One side wall of a stapler's track, 200 a year, guides strips 5.8 mm wide with crowns at z 51 (x rearward, y across, z up from the nose tip), and behind them a pusher of equal width. Fully forward, its underside stays above z 42.5 as far as x 272 and slopes down to z 29.2 at x 285. It starts at the nose, x 4.5, where a fixed lug roofs the track from z 51.3 up as far as x 11.5; a 3 mm core at y ±1.5 carries the strips, fills the foot to x 250.5 and runs on above z 42 to x 262, the opposite wall's foot reaches y −1.5, a magazine stands on z 50 from x 110 to 281, and behind x 289 an arm crosses at z 41.5. At z 25 come 3 mm dowels at x 17.75, 46, 68, 120, 218, 268, M3 screws at 11, 24.5, 38, 76, 167.5, 300.5, 440.5 and M4 at 135, 145.2; a bracket on the outer face y 6.1 needs M4 threads at (x, z) (256.5, 27), (256.5, 37), (267, 36), and an M5 x 0.5 sensor looks in at (100.5, 46).

The dowels place the neighbours along the track, so I put all their holes in one milled bar of 6061. Hard anodising protects it from the steel strips.

The wall is 3 mm thick with its inner face at y 3.1, which leaves 0.2 mm beside a strip. A foot rib up to z 28.5 fills the space to the core and stays 0.7 mm under the pusher. Behind the core's foot the rib thickens to y −1.5 and meets the opposite wall. A pad there rises to z 41.5 and gives the bracket's screws 7.6 mm of thread.

In front of the magazine a roof hangs 0.3 mm over the crowns, so a pushed strip can't buckle upwards. Its underside rises 1 mm over the last 4 mm, to catch the next strip. Behind x 284 the wall drops to z 41, which clears the passing arm by 0.5 mm.

The part in FreeCAD (millimetres):

```python
"""Far rail. The track's far wall, with the ribs that space it and the roof over the front of the track"""

import math
import FreeCAD as App
import Part
from FreeCAD import Vector

Y = Vector(0, 1, 0)
CLEARANCE = {2: 2.4, 2.5: 2.9, 3: 3.4, 4: 4.5, 6: 6.6}
LEAD = 0.4  # lead-in chamfer of fitted bores
TIGHT = -0.02
CROWN_Z = 51  # top of the strip that lies on the core
TRACK = 3.1  # half the width of track and magazine pocket
LUG_X = 11.5
ROOF_Z = CROWN_Z + 0.3  # underside of all that roofs the track
NOSE_REAR = 4.5
PIN_D = 3
RAIL_Z0 = 21.5
RIB_Z = 28.5
ROW_Z = 25
CORE = 1.5
FAR_Y = 6.1
FAR_TOP, FAR_REAR_TOP, FAR_END, RIB_END, ROOF_TOP = 50, 41, 431, 446, 55.5
CHEEK_ROW, RAIL_ROW, POST_ROW = (11, 24.5, 38), (76, 167.5, 300.5, 440.5), (135, 145.2)
CHEEK_DOWELS, RAIL_DOWELS, CORE_DOWEL, BRACKET_DOWEL = (17.75, 46), (68, 268), 218, 120  # each piece of the rail is dowelled to the far rail
PAD_XS, PAD_TOP = (251, 270), 41.5  # the far rail is thicker here, for the rear bracket's screws
SENSOR_X, SENSOR_Z = 100.5, 46  # feed monitor: it looks where each strip's tail passes, ahead of the pusher's reach
MAG_X0 = 110
MAG_X1 = 281
REAR_SUNK = [(256.5, 27), (256.5, 37), (267, 36)]


def pierced(d, spots, way, deep):
    """A group of like holes: `spots` are their mouths, `way` leads into the piece, `deep` is the depth at full size."""
    return [Part.makeCylinder(d / 2, deep, spot, way) for spot in spots]


def reamed(d, spots, way, deep):
    leads = [Part.makeCone(d / 2 + LEAD, d / 2 - LEAD, 2 * LEAD, spot, way) for spot in spots]
    return pierced(d, spots, way, deep) + leads


def tapped(d, spots, way, deep):
    return pierced(d, spots, way, deep)


def at_y(y, spots):
    return [Vector(x, y, z) for x, z in spots]


def row(y, xs):
    """Mouths on the row of screws along the rail's foot."""
    return [Vector(x, y, ROW_Z) for x in xs]


def profile(y, *corners):
    """A face at y through corners (x, z) or (x, z, radius); the last corner is sharp."""
    points = [Vector(c[0], y, c[1]) for c in corners]
    edges = []
    last = points[-1]
    for i, c in enumerate(corners):
        p = points[i]
        if len(c) == 2:
            edges.append(Part.makeLine(last, p))
            last = p
            continue
        r = c[2]
        u = (points[i - 1] - p).normalize()
        v = (points[(i + 1) % len(points)] - p).normalize()
        half = u.getAngle(v) / 2
        reach = r / math.tan(half)
        start, end = p + u * reach, p + v * reach
        middle = p + (u + v).normalize() * (r / math.sin(half) - r)
        edges.append(Part.makeLine(last, start))
        edges.append(Part.Arc(start, middle, end).toShape())
        last = end
    return Part.Face(Part.Wire(edges))


FAR_RAIL_HOLES = (
    pierced(CLEARANCE[3], row(-TRACK, CHEEK_ROW + RAIL_ROW), Y, TRACK + FAR_Y)
    + pierced(CLEARANCE[4], row(CORE, POST_ROW), Y, FAR_Y - CORE)
    + reamed(PIN_D + TIGHT, row(CORE, [*CHEEK_DOWELS, RAIL_DOWELS[0], BRACKET_DOWEL, CORE_DOWEL]), Y, FAR_Y - CORE)
    + reamed(PIN_D + TIGHT, row(-CORE, RAIL_DOWELS[1:]), Y, FAR_Y + CORE)
    + tapped(4, at_y(-CORE, REAR_SUNK), Y, FAR_Y + CORE)
    + tapped(5, [Vector(SENSOR_X, TRACK, SENSOR_Z)], Y, FAR_Y - TRACK)
)

roof = (LUG_X + 0.5, MAG_X0 - 0.5)
top = [(RIB_END, RIB_Z), (FAR_END, RIB_Z, 3.2), (FAR_END, FAR_REAR_TOP), (MAG_X1 + 3, FAR_REAR_TOP, 3.2), (MAG_X1 + 3, FAR_TOP),
       (roof[1] - 3.2, FAR_TOP, 3.2), (roof[1] - 3.2, ROOF_TOP), (roof[0] + 3.2, ROOF_TOP), (roof[0] + 3.2, FAR_TOP, 3.2), (NOSE_REAR, FAR_TOP)]
rail = profile(TRACK, (NOSE_REAR, RAIL_Z0), (RIB_END, RAIL_Z0), *top).extrude(Y * (FAR_Y - TRACK))

x0, x1 = roof[0] + 6.4, roof[1] - 6.4
cover = profile(TRACK, (x0, ROOF_Z), (x1 - 4, ROOF_Z), (x1, ROOF_Z + 1), (x1, ROOF_TOP), (x0, ROOF_TOP)).extrude(Y * -(2 * TRACK - 0.1))  # with a ramp for the strip

rib = (NOSE_REAR, RAIL_Z0), (PAD_XS[1], RAIL_Z0), (PAD_XS[1], PAD_TOP), (PAD_XS[0], PAD_TOP), (PAD_XS[0], RIB_Z, 3.2), (NOSE_REAR, RIB_Z)
front_rib = profile(CORE, *rib).extrude(Y * (TRACK - CORE))

pad = (PAD_XS[1] + PAD_TOP - RIB_Z, RIB_Z, 3.2), (PAD_XS[1], PAD_TOP), (PAD_XS[0], PAD_TOP)
rear_rib = profile(-CORE, (PAD_XS[0], RAIL_Z0), (RIB_END, RAIL_Z0), (RIB_END, RIB_Z), *pad).extrude(Y * (TRACK + CORE))

rail = rail.multiFuse([cover, front_rib, rear_rib]).removeSplitter()
result = rail.cut(FAR_RAIL_HOLES)
Part.show(result)
```
